In a toy-sized gearmotor this gear takes the drive from the motor round a right angle and hands it on. It has to reduce 3:1 at its input and 4:1 at its output. Heights are from the motor's axis, in mm.

- It turns freely on a fixed 2 mm steel pin that crosses the motor's axis at right angles.
- Input: an acetal pinion with 8 teeth, module 0.5, 20°, tip radius 2.55, lying 4.55 to 8.15 from the pin's axis.
- Output: an acetal gear with 36 teeth, module 0.5, centres 11.25 apart, tip radius 9.45, face from -1.3 to 0.7.
- Housing boss below at -4.05. Another gear on the same pin starts at 3.1, and must be kept from sinking.
- Up to 3,200 rpm. About 8 mN m when the car's wheel is held.
- Light silicone grease. 10,000 a year.

The ratios fix the teeth: 24 on the face, 9 on the spur. Both partners are acetal, so this gear is nylon, because unlike plastics wear each other less. Moulding makes both rows in one piece.

The face teeth follow the rack that rolls on the pinion at each radius. They are only 1 mm wide, from 5.8 to 6.8 mm, well inside the pinion's length. They stand 1 mm high on a disc 13.9 mm across and 1.3 mm thick. Their tips end at -1.7, which is 0.4 mm under the 36-tooth gear that passes above.

The 9-tooth spur runs up to 1.0 and covers the whole face of its partner. A profile shift of 0.4 module thickens its teeth, and leaves 0.65 mm of wall round the 2.1 mm bore. Above it a 3.3 mm sleeve reaches 2.95 and carries the next gear with 0.15 mm of play. The disc's flat back, at -4.0, runs on the boss.

CAD program (build123d, mm):

```python
"""Crown gear. At each radius the crown's teeth are the rack that rolls on the motor's pinion there."""

import math
from build123d import *

ON = (Align.CENTER, Align.CENTER, Align.MIN)
SHAFT_L = 37
GEAR_PIN_D = 2
END_PLAY = 0.15
PIN_PLAY = 0.1
MODULE, PRESSURE, BACKLASH = 0.5, 20, 0.1
PINION_TEETH = 8
CROWN_TEETH = 24
CROWN_PINION_TEETH = 9
PINION_FORM = (0.3, 0.8, 1.25, 0, 0.5)
CROWN_PINION_FORM = (0.4, 0.9, 1.5, 0, 0)
CROWN_Z, CROWN_ROOT, CROWN_TIP, CROWN_PINION_TOP = -4, -2.7, -1.7, 1
CROWN_RING, SLEEVE_D = (5.8, 6.8), 3.3
SMALL_Z = 3.1


def polar(r, angle):
    return r * math.cos(angle), r * math.sin(angle)


def involute(angle):
    return math.tan(angle) - angle


def half_tooth(teeth, form, r):
    """Half the angle that a tooth spans at radius r."""
    alpha, pitch_r, (shift, *_, share) = math.radians(PRESSURE), MODULE * teeth / 2, form
    thickness = MODULE * (math.pi / 2 + 2 * shift * math.tan(alpha)) - share * BACKLASH
    return thickness / (2 * pitch_r) + involute(alpha) - involute(math.acos(min(pitch_r * math.cos(alpha) / r, 1)))


def spur(teeth, form):
    """An involute wheel with one tooth on +x."""
    pitch_r, (shift, addendum, dedendum, rounding, _) = MODULE * teeth / 2, form
    root, tip = pitch_r + MODULE * (shift - dedendum), pitch_r + MODULE * (shift + addendum)
    foot = max(root - 0.05, pitch_r * math.cos(math.radians(PRESSURE)))
    flank = [(r, half_tooth(teeth, form, r)) for r in (foot, (foot + tip) / 2, tip)]
    with BuildSketch() as tooth:
        with BuildLine():
            for way in (1, -1):
                ThreePointArc(*[polar(r, way * a) for r, a in flank])
            Line(polar(tip, -flank[-1][1]), polar(tip, flank[-1][1]))
            Polyline(polar(foot, flank[0][1]), (0, 0), polar(foot, -flank[0][1]))
        make_face()
    with BuildSketch() as wheel:
        Circle(root)
        with PolarLocations(0, teeth):
            add(tooth.sketch)
        if rounding:
            fillet(wheel.vertices().sort_by_distance((0, 0, 0))[:2 * teeth], MODULE * rounding)
    return wheel.sketch


with BuildPart() as tooth:
    for r in CROWN_RING:
        rolling = r * PINION_TEETH / CROWN_TEETH
        slope = math.tan(math.acos(MODULE * PINION_TEETH / 2 * math.cos(math.radians(PRESSURE)) / rolling))
        half = math.pi * r / CROWN_TEETH - rolling * half_tooth(PINION_TEETH, PINION_FORM, rolling) - BACKLASH / 2
        root, tip = (half - (z + rolling) * slope for z in (CROWN_ROOT, CROWN_TIP))
        with BuildSketch(Plane.YZ.offset(r)):
            Polygon((-root, CROWN_ROOT), (root, CROWN_ROOT), (tip, CROWN_TIP), (-tip, CROWN_TIP), align=None)
    loft(ruled=True)
with BuildPart() as gear:
    with Locations((0, 0, CROWN_Z)):
        Cylinder(CROWN_RING[1] + 0.15, CROWN_ROOT - CROWN_Z, align=ON)
        Cylinder(SLEEVE_D / 2, SMALL_Z - END_PLAY - CROWN_Z, align=ON)
    with PolarLocations(0, CROWN_TEETH, start_angle=180 / CROWN_TEETH):
        add(tooth.part)
    with BuildSketch(Plane.XY.offset(CROWN_ROOT)):
        add(spur(CROWN_PINION_TEETH, CROWN_PINION_FORM))
    extrude(amount=CROWN_PINION_TOP - CROWN_ROOT, dir=(0, 0, 1))
    Cylinder((GEAR_PIN_D + PIN_PLAY) / 2, SHAFT_L, mode=Mode.SUBTRACT)

result = gear.part
```
